- Frame of a susceptor lift under a CVD chamber; 300 a year.
- Millimetres from the stem axis at the chamber floor, z away from the floor.
- Floor threads, M6: (-8, -68), (25, 36), (-17.5, 36). The 9.525 stem shifts up to 3.9.
- A bracket slides on the face x = 21.8, 3 each way along y, and tilts 1.9°. Its pins: 6 mm at y -48.6, z 63.5; 5 mm, 30 above and below.
- Its M5 clamp screws: y -67.5, z 18 and 109; y -48.6, z 47.5 and 79.5. M4 thumbscrews pass at y -44.3, z 18 and 109.
- Along y, a 10 mm spring presses each 5 mm pin against an M6 adjuster with a 19 x 7 wheel.
- Each adjuster turns in a pressed-in bronze bush, 9.5 x 5.5, held by a 2.5 mm cross pin; a key reaches its 5 mm shank from the upright's end at y -0.3.
- At y -77.3 a strip, 12.7 x 74 x 3, backs both springs; its two M4 screws are at z 47.5 and 79.5.
- RF shield posts: M4, y -7.9, z 71.7 and 103.7.
- Load: 150 N toward the floor. Cleanroom, 60 °C.

The base joins a horizontal floor to a vertical sliding face, so it is an L with a 9.5 mm foot and a 12.7 mm upright. At 300 a year, with nearly every face needing a cutter, I mill it from 6061 and black anodise it so that nothing flakes.

The springs lie inside the upright and set its thickness: their 10.4 mm bores leave 1.15 mm on each side. The middle pin carries the weight in a close 6.1 mm slot. The outer slots are 7 mm wide for 5 mm pins, so those pins carry none of it. A 7 mm wheel that travels 6 mm gets a 13.6 mm window.

The foot's underside is relieved by 1 mm between its ends, so it rests on two pads, where the bolts are. A 9.5 mm hole and two 6.6 x 9.5 mm slots accept floor threads slightly out of place. The 18 mm stem hole leaves 4.2 mm all round.

The part in FreeCAD (millimetres):

```python
"""Base. The origin is a corner of the foot, at the floor; the stem axis is at x = AXIS_X, y = STEM_Y."""

import FreeCAD as App
import Part
from FreeCAD import Vector

PX = Vector(1, 0, 0)
NX = Vector(-1, 0, 0)
PY = Vector(0, 1, 0)
PZ = Vector(0, 0, 1)
PITCH = {2.5: 0.45, 3: 0.5, 4: 0.7, 5: 0.8}
CLEAR = {2.5: 2.9, 3: 3.4, 4: 4.5, 5: 5.5}
PRESS = 0.02  # holes for dowels are reamed this much under
AXIS_X = -34.5
STEM_Y = 77.3
PLATE, FOOT_T, FOOT_W, FOOT_L = 12.7, 9.5, 61.5, 120.6
UPRIGHT_W, UPRIGHT_H, UPRIGHT_CORNER = 77, 117.5, 2
FRONT_CORNER, REAR_CORNER = 13.5, 6
RELIEF_Y, RELIEF = (20, 100), 1
FOOT_HOLE = (-42.6, 9.6)  # mate: chamber floor, three M6 button-head screws on wide washers
FOOT_SLOTS = [(-9.5, 113, 122), (-52, 113, 58)]  # x, y, angle
POST_Y = 69.4
POST_Z = (71.7, 103.7)
WINDOW_Y, WINDOW_W, WINDOW_H = 47, 13.6, 32
PIVOT_Z, PIN_SPAN, CLAMP_NEAR, CLAMP_FAR = 63.5, 30, 16, 45.5
PIN_Z = (PIVOT_Z - PIN_SPAN, PIVOT_Z + PIN_SPAN)
NEAR_Z = (PIVOT_Z - CLAMP_NEAR, PIVOT_Z + CLAMP_NEAR)
FAR_Z = (PIVOT_Z - CLAMP_FAR, PIVOT_Z + CLAMP_FAR)
SLOT_L, SLOT_W, PIVOT_SLOT_W, CLAMP_SLOT_W = 12, 7, 6.1, 6.6
SEAT_DEPTH = 5.5
STRIP_T, STRIP_L = 3, 74
SPRING_BORE = 10.4
KEY_HOLE = 5.3
KNOB_Y = 33
SIDE_X = -PLATE / 2
WEB_Y = 16
COLUMN_Y = WEB_Y + PLATE
BASE_CLAMPS = [(9.8, z) for z in FAR_Z] + [(COLUMN_Y, z) for z in NEAR_Z]
BRIDGE_Y = (COLUMN_Y + SLOT_L / 2, WINDOW_Y - WINDOW_W / 2)
BRIDGE_BORE = 9.5
BRIDGE_PIN_D = 2.5
BRIDGE_PINS = [(0, sum(BRIDGE_Y) / 2, z - 5.3) for z in PIN_Z]


def prism(points, way):
    """The closed outline through the points, extruded by the vector."""
    return Part.Face(Part.makePolygon(points + points[:1])).extrude(way)


def block(xs, ys, zs):
    return Part.makeBox(xs[1] - xs[0], ys[1] - ys[0], zs[1] - zs[0], Vector(xs[0], ys[0], zs[0]))


def slot(length, width, depth):
    """A slot centred on the origin, long in x, extruded along z."""
    r = width / 2
    c = length / 2 - r
    outline = Part.Wire([
        Part.LineSegment(Vector(-c, -r, 0), Vector(c, -r, 0)).toShape(),
        Part.Arc(Vector(c, -r, 0), Vector(c + r, 0, 0), Vector(c, r, 0)).toShape(),
        Part.LineSegment(Vector(c, r, 0), Vector(-c, r, 0)).toShape(),
        Part.Arc(Vector(-c, r, 0), Vector(-c - r, 0, 0), Vector(-c, -r, 0)).toShape(),
    ])
    return Part.Face(outline).extrude(Vector(0, 0, depth))


def side_slots(centres, length, width, depth, turn=0):
    """Slots at (y, z) on the face x = 0, going in along -x."""
    to_side = App.Rotation(Vector(1, 1, 1), 120)  # x to y, y to z, z to x
    turned = to_side * App.Rotation(PZ, turn)
    return [
        slot(length, width, -depth).transformed(App.Placement(Vector(0, y, z), turned).toMatrix())
        for y, z in centres
    ]


def bore(mouths, way, d, depth):
    return [Part.makeCylinder(d / 2, depth, Vector(*mouth), way) for mouth in mouths]


def blind_tap(mouths, way, d, depth):
    """A thread, and its pilot hole 2.5 pitches deeper."""
    return bore(mouths, way, d, depth) + bore(mouths, way, d - PITCH[d], depth + 2.5 * PITCH[d])


foot = prism([
    Vector(0, 0, 0),
    Vector(0, FOOT_L - REAR_CORNER, 0),
    Vector(-REAR_CORNER, FOOT_L, 0),
    Vector(-FOOT_W + REAR_CORNER, FOOT_L, 0),
    Vector(-FOOT_W, FOOT_L - REAR_CORNER, 0),
    Vector(-FOOT_W, FRONT_CORNER, 0),
    Vector(-FOOT_W + FRONT_CORNER, 0, 0),
], PZ * FOOT_T)
upright = prism([
    Vector(0, 0, 0),
    Vector(0, UPRIGHT_W, 0),
    Vector(0, UPRIGHT_W, UPRIGHT_H - UPRIGHT_CORNER),
    Vector(0, UPRIGHT_W - UPRIGHT_CORNER, UPRIGHT_H),
    Vector(0, UPRIGHT_CORNER, UPRIGHT_H),
    Vector(0, 0, UPRIGHT_H - UPRIGHT_CORNER),
], NX * PLATE)
base = foot.fuse(upright).removeSplitter()

cuts = []
for x, y, angle in FOOT_SLOTS:
    place = App.Placement(Vector(x, y, 0), App.Rotation(PZ, angle))
    cuts.append(slot(9.5, CLAMP_SLOT_W, FOOT_T).transformed(place.toMatrix()))
cuts.append(block((-FOOT_W, 0), RELIEF_Y, (0, RELIEF)))
cuts += bore([(*FOOT_HOLE, 0)], PZ, 9.5, FOOT_T)
cuts += bore([(AXIS_X, STEM_Y, 0)], PZ, 18, FOOT_T)

# slots for pins, clamp screws, thumbscrews and wheels
cuts += side_slots([(COLUMN_Y, PIVOT_Z)], SLOT_L, PIVOT_SLOT_W, PLATE)
cuts += side_slots([(COLUMN_Y, z) for z in PIN_Z] + [(KNOB_Y, z) for z in FAR_Z], SLOT_L, SLOT_W, PLATE)
cuts += side_slots(BASE_CLAMPS, SLOT_L - 1, CLAMP_SLOT_W, PLATE)
cuts += side_slots([(WINDOW_Y, z) for z in PIN_Z], WINDOW_H, WINDOW_W, PLATE, turn=90)
cuts += side_slots(BASE_CLAMPS, 17.5, 13, SEAT_DEPTH)

cuts.append(block((-PLATE, 0), (0, STRIP_T), (PIVOT_Z - STRIP_L / 2 - 0.2, PIVOT_Z + STRIP_L / 2 + 0.2)))
cuts += blind_tap([(SIDE_X, STRIP_T, z) for z in NEAR_Z], PY, 4, 9)
adjusters = [(SIDE_X, 0, z) for z in PIN_Z]
cuts += bore(adjusters, PY, SPRING_BORE, COLUMN_Y + 1.5)
cuts += bore(adjusters, PY, BRIDGE_BORE, WINDOW_Y)
cuts += bore(adjusters, PY, KEY_HOLE, UPRIGHT_W)
cuts += bore([(0, POST_Y, z) for z in POST_Z], NX, CLEAR[4], PLATE)
cuts += bore([(-PLATE, POST_Y, z) for z in POST_Z], PX, 8, 4.5)  # counterbores for the posts' screws
cuts += bore(BRIDGE_PINS, NX, BRIDGE_PIN_D - PRESS, PLATE)

for tool in cuts:
    base = base.cut(tool)

result = base.removeSplitter()
Part.show(result)
```
